On a machine stand, compressed air from one tube has to be shared among three others, with a relief valve that opens at 4 bar on the same volume; parts must be rated for 6 bar, and 60 are needed a year. The distributor sits on the flat top of a steel tie, 132 mm wide, which has two M5 threads 90 mm apart, and it may lie along or across the tie. All connections have G1/8 threads: the three outgoing fittings are swivelling elbows with round bodies 14 mm across, tightened from above, the relief valve has a 13 mm hexagon, and the feed should come in from one end.

A drilled block needs no joints beyond its ports. It is milled from 6061 bar to 36 x 110 x 30 mm, short enough to lie across the tie.

One 8.8 mm gallery runs 68 mm in from an end face, and its mouth is the feed port. Four ports drop into it from the top, 16 mm apart: elbows of 14 mm then clear each other by 2 mm, and the relief valve's hexagon, 15 mm over its corners, also turns freely.

The gallery lies 15 mm to one side of the two 5.5 mm screw holes, which leaves at least 7.4 mm of metal between them. Its axis is 13 mm above the base, so the top ports get 9 mm of thread and still end above the gallery. At 6 bar the walls see under 1 MPa.

The part in build123d (millimetres):

```python
"""Manifold."""

from math import radians, tan
from build123d import *

CLEAR = {4: 4.5, 5: 5.5, 6: 6.6, 8: 9, 10: 11, 12: 13.5, 16: 18}
PORT_D = 9.73
PORT_DRILL = 8.8
PORT_THREAD = 9
DRILL_POINT = tan(radians(20)) / 2  # height of a 140 degree point over its diameter
MANIFOLD_W, MANIFOLD_L, MANIFOLD_H, MANIFOLD_EDGE, MANIFOLD_SCREW_Y = 36, 110, 30, 8, 45
GALLERY_X, GALLERY_Z, GALLERY_L, OUTLETS = 15, 13, 68, (40, 24, 8, -8)
REAR = Rot(-90, 0, 0)
ON = (Align.CENTER, Align.CENTER, Align.MIN)
UNDER = (Align.CENTER, Align.CENTER, Align.MAX)

with BuildPart() as block:
    with Locations((MANIFOLD_W / 2 - MANIFOLD_EDGE, 0)):
        Box(MANIFOLD_W, MANIFOLD_L, MANIFOLD_H, align=ON)
    with GridLocations(0, 2 * MANIFOLD_SCREW_Y, 1, 2):
        Hole(CLEAR[5] / 2)
    with Locations(Pos(GALLERY_X, MANIFOLD_L / 2, GALLERY_Z) * REAR):
        CounterBoreHole(PORT_DRILL / 2, PORT_D / 2, PORT_THREAD, GALLERY_L)
        with Locations((0, 0, -GALLERY_L)):
            Cone(0, PORT_DRILL / 2, DRILL_POINT * PORT_DRILL, align=UNDER, mode=Mode.SUBTRACT)
    with Locations([(GALLERY_X, y, MANIFOLD_H) for y in OUTLETS]):
        CounterBoreHole(PORT_DRILL / 2, PORT_D / 2, PORT_THREAD, MANIFOLD_H - GALLERY_Z)

result = block.part
```
